A hollow motor shaft is wanted for a robot's shoulder joint, with a Ø12 cable tube standing inside it. From the rear face of the reducer's wave generator (bore 17 with a flat, 12 mm long), counted toward the brake, it carries:

- a 15 × 21 × 4 bearing from −26 to −22 mm, free to float;
- a lip seal for Ø20 from 2 to 6 mm;
- a magnet carrier with a 26 mm bore from 8 mm on, with 25 mm of magnets;
- a 17 × 26 × 5 bearing from 40.5 to 45.5 mm, which locates the shaft;
- a brake hub and a code disc, both bore 17 with a flat, up to 63 mm.

A 14 mm bush, 6 mm long, steadies the cable tube at the brake's end. The shaft passes 3.3 N·m at 400 rpm, and the generator's thrust acts both ways. Quantity: 50 a year.

The order of assembly shapes this shaft. Its largest diameter is a Ø28 collar near the middle: seal and generator come on from the front, carrier and rear bearing from the back, and each step is smaller than the one before.

The generator sits between the end of the Ø20 seal land and a snap ring, and the rear bearing between a Ø19.5 shoulder and a second snap ring. Thrust is thus held both ways. The front bearing's inner ring stops on the step from 15 to 17 mm, and its outer ring is left free to float.

A 13 mm bore leaves 0.5 mm round the cable tube, and walls of about 2 mm on the Ø17 lengths. Torque hardly matters: under the generator 3.3 N·m gives some 5 MPa. Thin walls, sharp grooves and a rubbing seal are why I choose 42CrMo4 rather than aluminium. It is turned from bar, and the seal's land is plunge-ground.

Flats 0.5 mm deep drive the generator, the brake hub and the disc. The wall is thinnest, 1 mm, under the front bearing and where the rear flat passes over the bush's bore.

CAD program (FreeCAD, mm):

```python
"""Shoulder rotor shaft. Z runs toward the brake; the wave generator's rear face, from which the brief counts, is at z = 13.5."""

import FreeCAD as App
import Part
from FreeCAD import Vector

LEAD_IN = 0.5
SLIP = 0.04  # off the diameter of a pilot
GRIP = 0.01  # on the diameter of a ball bearing's journal (k5)
FLAT = 0.5  # depth of the flats that drive generator, brake hub and code disc
BEARINGS = {"6702": (15, 21, 4), "6803Z": (17, 26, 5)}
TUBE_BUSH = (12.1, 14, 6)
ROTOR_CLIP = (16.3, 19.8, 1.2)  # SW 17 snap ring: groove, outside, thickness
SHOULDER_DRIVE = dict(width=14, stack=(22.5, 45.5), cup_z=(51.5, 59), brake=(70, 13))
CLAMP_TOP = -8.5
ROTOR_SHAFT = 17
ROTOR_BORE = 13
ROTOR_SEAT = 26
GENERATOR_HUB = 12
ROTOR_COLLAR, ROTOR_OVER = (28, 1.5), 1  # behind the magnets, and how far these stand over the stack
ROTOR_SEAL = (20, 28, 4)
SPACER = 6
READER_CHIP = 0.9
AIR_GAP = 0.4
SHIM_T = 0.7
Z = Vector(0, 0, 1)


def section(*points):
    """A half section (r, z) to revolve about Z; a third number chamfers that corner."""
    path = []
    for k, (r, z, *size) in enumerate(points):
        here = Vector(r, 0, z)
        if size:
            for step in (-1, 1):
                other = points[(k + step) % len(points)]
                way = (Vector(other[0], 0, other[1]) - here).normalize()
                path.append(here + way * size[0])
        else:
            path.append(here)
    return Part.Face(Part.makePolygon(path + path[:1]))


def journal_d(size):
    """Journal for a ball bearing that is pressed in."""
    return BEARINGS[size][0] + GRIP


def clip_groove(z, r):
    """The corners of a rotor shaft's snap ring groove, in a section that runs toward +z."""
    groove, _, thickness = ROTOR_CLIP
    return [(r, z), (groove / 2, z), (groove / 2, z + thickness + 0.1), (r, z + thickness + 0.1)]


def board_z(drive):
    return drive["cup_z"][1] + drive["brake"][1] + SPACER


def rotor_z(drive):
    return drive["stack"][0] - ROTOR_OVER, drive["stack"][1] + ROTOR_OVER


def rotor_ring_z(drive):
    """The code disc's face."""
    return board_z(drive) - READER_CHIP - AIR_GAP


def rotor_end(drive):
    return rotor_ring_z(drive) - SHIM_T


def rotor_bearing_z(drive):
    return drive["cup_z"][1] - BEARINGS["6803Z"][2]


FRONT_BEARING_Z = CLAMP_TOP - BEARINGS["6702"][2]


def generator_z(drive):
    top = drive["width"] - 0.5
    return top - GENERATOR_HUB, top


def seal_land(drive):
    return generator_z(drive)[1], rotor_z(drive)[0] - ROTOR_COLLAR[1]


def rotor_shaft(drive):
    """The wave generator and the rear bearing each lie between a shoulder and a snap ring, so the generator's thrust is held both ways.

    Generator and brake hub sit on flats; a bush in its rear end steadies the cable tube.
    """
    r, seat, land = (ROTOR_SHAFT - SLIP) / 2, (ROTOR_SEAT - SLIP) / 2, ROTOR_SEAL[0] / 2
    journal, collar = journal_d("6803Z") / 2, ROTOR_COLLAR[0] / 2
    (start, end), (land_start, land_end) = rotor_z(drive), seal_land(drive)
    inside, top = rotor_bearing_z(drive), rotor_end(drive)
    cup_end = drive["cup_z"][1]
    nose = journal_d("6702") / 2
    profile = section(
        (ROTOR_BORE / 2, FRONT_BEARING_Z), (nose, FRONT_BEARING_Z, 0.3), (nose, CLAMP_TOP), (r, CLAMP_TOP, 0.3),
        *clip_groove(generator_z(drive)[0] - ROTOR_CLIP[2] - 0.1, r),
        (r, land_start), (land, land_start, LEAD_IN), (land, land_end), (collar, land_end), (collar, start),
        (seat, start), (seat, end, LEAD_IN), (9.75, end), (9.75, inside),
        (journal, inside), (journal, cup_end - LEAD_IN),
        *clip_groove(cup_end, r),
        (r, top, 0.3), (ROTOR_BORE / 2, top))
    shaft = profile.revolve(Vector(0, 0, 0), Z, 360)
    shaft = shaft.cut(Part.makeCylinder(TUBE_BUSH[1] / 2, TUBE_BUSH[2], Vector(0, 0, top - TUBE_BUSH[2])))
    for z0, z1 in ((FRONT_BEARING_Z, land_start), (cup_end, top)):
        shaft = shaft.cut(Part.makeBox(ROTOR_SHAFT - (r - FLAT), 2 * r, z1 - z0, Vector(r - FLAT, -r, z0)))
    return shaft.removeSplitter()


result = rotor_shaft(SHOULDER_DRIVE)
Part.show(result)
```
